A table-top model excavator of 285 g stands on two upright runners that should look like tracks, and 20,000 runners are needed a year. Measured from the middle of the runner at table level, the underside of a 3 mm plywood deck lies 28 mm up, with slots of 14.9 x 2.9 mm at 62.5 mm to each side. A cross member with a 15 x 3 mm tongue, upright and centred 13.5 mm up, meets the runner at its middle. The model tips forward unless the runner touches the table at least 110 mm from the middle. It is lifted by its deck, and pupils must be able to take it apart with a screwdriver. Up to 250 mm of length is free.

The runner has to carry little, but it must reach far forward and hold the deck when the model is lifted. I laser-cut it from 3 mm plywood, which suits the 2.9 mm deck slots as a press fit.

The sole is flat for 223 mm, so it touches the table 111.5 mm each way. The ends rise to 12 mm radius noses, which give the track shape and an overall length of 241 mm.

Two tabs, 15 mm wide, pass through the deck and end flush with its top. Each has a slit 1.5 mm wide and 8 mm deep. A 2.2 mm tapping screw bites in the slit, and its head overlaps the deck beside the slot, so the joint holds without glue and comes apart again. A slot of 14.9 x 2.9 mm grips the cross member's tongue. There is also a 3.2 mm hole near each end.

The part in CadQuery (millimetres):

```python
"""Skid."""

from math import acos, atan2, cos, degrees, radians, sin
import cadquery as cq

T = 3  # plywood
GRIP = 0.1  # a slot is this much smaller than its tab; T is measured, and the programs posted again, for each batch of sheet
LEAD_IN = 0.4  # chamfer on the tabs' corners
SKID_H = 28
SKID_SOLE, SKID_NOSE_X, SKID_NOSE_R = 223, 108.5, 12
SKID_HOLE_X, SKID_HOLE_Z, SKID_HOLE_D = 104.5, 13.5, 3.2
SPLIT_TAB, SPLIT_TAB_X = 15, 62.5
SLIT_W, SLIT_L = 1.5, 8  # the tapping screw bites in this slit of a split tab


def polar(length, angle):
    return cq.Vector(length * cos(radians(angle)), length * sin(radians(angle)))


def heading(v):
    return degrees(atan2(v.y, v.x))


def tangent(point, centre, radius, side):
    """Where a line from point touches a circle; side 1 is anticlockwise from the point."""
    v = point - centre
    return centre + polar(radius, heading(v) + side * degrees(acos(radius / v.Length)))


def slot(tab):
    """Size of the slot that grips a tab."""
    return tab - GRIP, T - GRIP


def tabs(width, height, points):
    """Tongues with lead-ins at their corners; they may run through a plate and stand out at both sides."""
    return (
        cq.Workplane("XY")
        .pushPoints(points)
        .rect(width, height)
        .extrude(T)
        .edges("|Z")
        .chamfer(LEAD_IN)
    )


nose, sole = cq.Vector(SKID_NOSE_X, SKID_H - SKID_NOSE_R), cq.Vector(SKID_SOLE / 2, 0)
rise = tangent(sole, nose, SKID_NOSE_R, 1)
skid = (
    cq.Workplane("XY")
    .moveTo(-sole.x, 0)
    .lineTo(sole.x, 0)
    .lineTo(rise.x, rise.y)
    .threePointArc((nose.x + SKID_NOSE_R, nose.y), (SKID_NOSE_X, SKID_H))
    .lineTo(-SKID_NOSE_X, SKID_H)
    .threePointArc((-nose.x - SKID_NOSE_R, nose.y), (-rise.x, rise.y))
    .close()
    .extrude(T)
)

skid = skid.union(tabs(SPLIT_TAB, 2 * T, [(-SPLIT_TAB_X, SKID_H), (SPLIT_TAB_X, SKID_H)]))
slits = (
    cq.Workplane("XY")
    .pushPoints([(-SPLIT_TAB_X, SKID_H + T), (SPLIT_TAB_X, SKID_H + T)])
    .slot2D(2 * SLIT_L, SLIT_W, 90)
    .extrude(T)
)

slot_length, slot_width = slot(SPLIT_TAB)
middle = cq.Workplane("XY").center(0, SKID_HOLE_Z).rect(slot_width, slot_length).extrude(T)
holes = (
    cq.Workplane("XY")
    .pushPoints([(-SKID_HOLE_X, SKID_HOLE_Z), (SKID_HOLE_X, SKID_HOLE_Z)])
    .circle(SKID_HOLE_D / 2)
    .extrude(T)
)

result = skid.cut(slits).cut(middle).cut(holes)
```
